- Two of these join the flanks of a robot arm, one near the upper edge and one below it. That makes 10 a year.
- Datum: x along the arm from the elbow axis, the foot axis at x = 350 mm; y = 0 midway between the flanks.
- Flanks: flat 1.5 mm aluminium sheets, 31 mm deep, their inner faces at y = ±37.
- Keep clear: 40 mm from either axis, where the joint drives swing. When the arm is folded, the foot's bracket also comes in from below, between y = ±32: at the flanks' lower edges it reaches 49 mm from the foot axis.
- Torque: the foot's 6 N m enters through one flank only and must be shared with the other. A load held out to the side twists the arm with about 0.7 N m.
- Lead: a cable 2.5 mm thick runs along the upper piece at y = −12. It must be held near both ends of the piece by 2.5 mm cable ties.
- The arm's weight loads its own drive, so grams count.
- Dry surroundings.

Twist decides this part. One web would leave an open channel; two close the flanks into a cell, which is stiff even in thin sheet. So 1 mm of 5052 is enough, and it is light.

Each web is a shallow channel, 73.8 mm wide, so it drops between the flanks with 0.1 mm to spare on each side. Its 12 mm legs lie against them and give a flat lap for spot welds. The lower web goes in with its legs pointing outward, so that both electrodes can still reach every lap once the upper one is in.

The web runs from x = 45 to 305, which leaves both forks open for the drives. The lower web's legs must end flush with the flanks' lower edges: its sheet then lies 11 mm above them, and the folded foot's bracket passes below it and between the legs. Turned over, with its sheet at the edge, the web would be struck.

Two pairs of 3.4 mm holes, 9 mm apart, let a tie hold the lead 12 mm inside each end. Both webs have them, so there is one piece to cut. It is laser cut, bent twice, and coated after welding.

CAD program (OpenSCAD, mm):

```openscad
// Beam web. A shallow channel, legs down. The upper one is welded in first; the lower one's legs point outward, so both electrodes reach every lap

$fn = 96;
eps = 0.01;

M3_CLEAR = 3.4;
DISC_FACE = 37;
BEAM_L = 350;
BEAM_FORK = 45;
// two webs close the sides to a box, which does not twist
WEB_T = 1;
WEB_LEG = 12;
WEB_PLAY = 0.2;
WEB_W = 2 * DISC_FACE - WEB_PLAY;
WEB_L = BEAM_L - 2 * BEAM_FORK;
// a tie inside each mouth of the beam holds the raised lead to the web
TIE_SPAN = 9;
TIE_Y = -12;
TIE_IN = 12;
TIES = [BEAM_L - BEAM_FORK - TIE_IN, BEAM_FORK + TIE_IN];

module tie_holes() {
    for (x = TIES, s = [-1, 1])
        translate([x, TIE_Y + s * TIE_SPAN / 2])
            circle(d = M3_CLEAR);
}

module rounded_rectangle(w, h, r) {
    offset(r = r)
        square([w - 2 * r, h - 2 * r], center = true);
}

module web_profile() {
    difference() {
        translate([0, -WEB_LEG])
            difference() {
                rounded_rectangle(WEB_W, 2 * WEB_LEG, 2 * WEB_T);
                rounded_rectangle(WEB_W - 2 * WEB_T, 2 * (WEB_LEG - WEB_T), WEB_T);
            }
        translate([-WEB_W, -3 * WEB_LEG])
            square([2 * WEB_W, 2 * WEB_LEG]);
    }
}

module web() {
    difference() {
        translate([BEAM_FORK, 0, 0])
            rotate([90, 0, 90])
                linear_extrude(WEB_L)
                    web_profile();
        translate([0, 0, -WEB_T - eps])
            linear_extrude(WEB_T + 2 * eps)
                tie_holes();
    }
}

web();
```
